Dry housing for a pool robot's three motors and controller; 20,000 a year. Datum: robot centre, z from the floor, mm.
- Sealed at 2 m depth; tested at 0.5 bar from inside.
- Lid below at z 36: 3 mm seal cord on a 284 x 100 loop, 14 screws of 3.5 outside it, at y ±56.5 and x ±148.5.
- Two 8 mm drive shafts leave along x at y 0, z 105, through 22 x 7 lip seals from x ±141.
- Motor brackets hang at z 131: 4.2 screws (±92, ±30), (±118, ±30).
- Pump motor's carrier: flange against z 131, screws (±23.6, ±23.6). Its 40 mm neck passes the roof, with an O-ring at z 142.
- Roof outside at z 147: 3.5 screws (±37, ±37) and (105, 12 and 36); sockets of 16 at (-72, 26) and 12 at (66, -30). An 11 mm cable is clamped along y 24 at x 105 and must not slip.
- Filter baskets from y ±86.

Few seams mean few leaks, so this is one deep PC-ABS moulding with a single lid, at the bottom. Everything that hangs inside is screwed to blind bosses under the roof, so no screw passes to the water.

The long walls are the weak panels under pressure. At 3.5 mm they would bulge, so eight ribs stand outside each, growing from about 5 to 7 mm toward the lid. At mid-height they make the wall more than three times as stiff. The flange is 11 mm wide and 4 thick, with a boss at each lid screw.

Slides in the two end walls form the seats of the lip seals, each with a lead-in. The hole behind each seat is only 0.3 mm larger than the shaft, so it centres the shaft while the motor is screwed on.

A collar inside the roof gives the O-ring a 40.15 mm bore with a flared mouth, since the neck slides up from below. Two small teeth on the roof bite into the clamped cable.

The part in build123d (millimetres):

```python
"""Motor box."""

import math
from build123d import *

DRAFT = 1
BIG_PILOT = 3.3
BIG_BOSS = 9
MID_PILOT = 2.8
MID_BOSS = 7.5
DRIVE_Z = 105
BOX_X, BOX_Y, BOX_R, BOX_Z0, BOX_Z1, BOX_WALL = 142, 50, 14, 36, 147, 3.5
BOX_FLANGE = 11
BOX_FLANGE_T = 4
BOX_RIBS, BOX_RIB_PITCH, BOX_RIB_T, BOX_RIB_H = 8, 31.25, 3.2, 7
BOX_SCREWS = [(k * 2 * BOX_RIB_PITCH, s * 56.5) for k in range(-2, 3) for s in (1, -1)] + [(s * 148.5, y) for y in (-22, 22) for s in (1, -1)]
SHAFT_D = 8
SEAL = (8, 22, 7)
SEAL_X, SEAL_BOSS_D, MOUNT_Z = 141, 28, 131
BRACKET_SCREWS = [(x, s * 30) for x in (92, 118) for s in (1, -1)]
PUMP_HOLES = 47.14
NECK_D = 40
COLLAR_Z = 135
COLLAR_PLAY = 0.15
SHROUD_FOOT = 37
SUPPLY_SOCKET_AT = (-72, 26)
LIGHT_SOCKET_AT = (66, -30)
CABLE_D = 11
CABLE_Y = 24
CLAMP_X = 105
CLAMP_PITCH = 24
CLAMP_TEETH = 3
BITE_PITCH = 8
BITE_H = 1.2
BITE_T = 1.6
UP = (0, 0, 1)
RIGHT = (1, 0, 0)
LEFT = (-1, 0, 0)
CORNERS = [(1, 1), (-1, 1), (-1, -1), (1, -1)]


def at(point, way=UP):
    """A place whose z points along way."""
    return Plane(point, z_dir=way).location


def peg(d, h, draft=DRAFT):
    """A round boss or core pin, d across at z = 0, that narrows toward z = h."""
    tip = d / 2 - abs(h) * math.tan(math.radians(draft))
    return turned([(0, 0), (d / 2, 0), (tip, h), (0, h)])


def pilot(d, depth):
    """The hole for a thread-forming screw, from z = 0."""
    return peg(d + 0.1, depth, 0.7)


def bore(d, z0, z1):
    return turned([(0, z0), (d / 2, z0), (d / 2, z1), (0, z1)])


def turned(profile):
    with BuildPart() as part:
        with BuildSketch(Plane.XZ):
            with BuildLine():
                Polyline(*profile, close=True)
            make_face()
        revolve(axis=Axis.Z)
    return part.part


def pad(x0, x1, y0, y1, z0, z1, r=0, draft=0):
    """A rectangle at z0, drawn out to z1; it narrows by the draft on the way."""
    with BuildPart() as part:
        with BuildSketch(Plane.XY.offset(z0)):
            with Locations(((x0 + x1) / 2, (y0 + y1) / 2)):
                RectangleRounded(abs(x1 - x0), abs(y1 - y0), r) if r else Rectangle(abs(x1 - x0), abs(y1 - y0))
        extrude(amount=z1 - z0, taper=draft)
    return part.part


PUMP_SCREWS = [(sx * PUMP_HOLES / 2, sy * PUMP_HOLES / 2) for sx, sy in CORNERS]
SHROUD_SCREWS = [(sx * SHROUD_FOOT, sy * SHROUD_FOOT) for sx, sy in CORNERS]
CLAMP_SCREWS = [(CLAMP_X, CABLE_Y + s * CLAMP_PITCH / 2) for s in (1, -1)]
MOUNT_SCREWS = [(s * x, y) for x, y in BRACKET_SCREWS for s in (1, -1)]


def box_body(inset=0):
    with BuildPart() as part:
        add(pad(inset - BOX_X, BOX_X - inset, inset - BOX_Y, BOX_Y - inset, BOX_Z0, BOX_Z1 - inset, BOX_R - inset, DRAFT))
        fillet(part.faces().sort_by(Axis.Z)[-1].edges(), 5 - inset)
    return part.part


def seal_seat():
    """The seat of a drive shaft's lip seal, from z = 0 up, with a lead-in; the hole under it centres the shaft while its motor is screwed on."""
    r, top, hole = SEAL[1] / 2 - 0.04, SEAL[2], SHAFT_D / 2 + 0.15
    return turned([(0, -5), (hole, -5), (hole, 0), (r - top * 0.012, 0), (r, top), (r + 0.6, top + 1), (0, top + 1)])


def collar_bore():
    """The O-ring on the neck of the pump motor's carrier slides up into it."""
    r = (NECK_D + COLLAR_PLAY) / 2
    return turned([(0, COLLAR_Z), (r + 1, COLLAR_Z), (r + 0.08, COLLAR_Z + 3), (r - 0.02, BOX_Z1), (0, BOX_Z1)])


roof = BOX_Z1 - BOX_WALL
with BuildPart() as box:
    add(box_body())
    add(pad(-BOX_X - BOX_FLANGE, BOX_X + BOX_FLANGE, -BOX_Y - BOX_FLANGE, BOX_Y + BOX_FLANGE, BOX_Z0, BOX_Z0 + BOX_FLANGE_T, BOX_R + 4, DRAFT))
    with Locations(*[(x, y, BOX_Z0) for x, y in BOX_SCREWS]):
        add(peg(MID_BOSS + 0.5, 15))
    with Locations((CLAMP_X, CABLE_Y, BOX_Z1)):  # they bite into the cable between the clamp's teeth
        with GridLocations(BITE_PITCH, 0, CLAMP_TEETH - 1, 1):
            add(pad(-BITE_T / 2, BITE_T / 2, 0.5 - CABLE_D / 2, CABLE_D / 2 - 0.5, 0, BITE_H, draft=15))
    with Locations(at((SEAL_X - 2, 0, DRIVE_Z), RIGHT), at((2 - SEAL_X, 0, DRIVE_Z), LEFT)):
        add(peg(SEAL_BOSS_D + 0.5, SEAL[2] + 3))
    with BuildPart(mode=Mode.PRIVATE) as rib:
        for z, thick, out in ((BOX_Z0 + 1, BOX_RIB_T, BOX_RIB_H), (BOX_Z1 - 6, BOX_RIB_T - 2, BOX_RIB_H - 4)):
            with BuildSketch(Plane.XY.offset(z)):
                Rectangle(thick, 2 * (BOX_Y + out))
        loft(ruled=True)
    with GridLocations(BOX_RIB_PITCH, 0, BOX_RIBS, 1):
        add(rib.part)
    add(box_body(BOX_WALL), mode=Mode.SUBTRACT)
    add(Pos(0, 0, COLLAR_Z) * peg(NECK_D + 6.4, roof - COLLAR_Z + 1, -DRAFT))
    with Locations(*[(x, y, MOUNT_Z) for x, y in PUMP_SCREWS + MOUNT_SCREWS]):
        add(peg(BIG_BOSS, roof - MOUNT_Z + 1, -DRAFT))
        add(pilot(BIG_PILOT, roof - MOUNT_Z + 0.5), mode=Mode.SUBTRACT)
    with Locations(*[(x, y, BOX_Z1) for x, y in SHROUD_SCREWS + CLAMP_SCREWS]):
        add(Pos(0, 0, -1) * peg(MID_BOSS, -13))
        add(pilot(MID_PILOT, -11.5), mode=Mode.SUBTRACT)
    add(collar_bore(), mode=Mode.SUBTRACT)
    with Locations(at((SEAL_X, 0, DRIVE_Z), RIGHT), at((-SEAL_X, 0, DRIVE_Z), LEFT)):
        add(seal_seat(), mode=Mode.SUBTRACT)
    for place, thread in ((SUPPLY_SOCKET_AT, 16), (LIGHT_SOCKET_AT, 12)):
        with Locations(place):
            add(bore(thread + 0.3, roof - 1, BOX_Z1 + 1), mode=Mode.SUBTRACT)
    with Locations(*[(x, y, BOX_Z0) for x, y in BOX_SCREWS]):
        add(pilot(MID_PILOT, 13), mode=Mode.SUBTRACT)

result = box.part
```
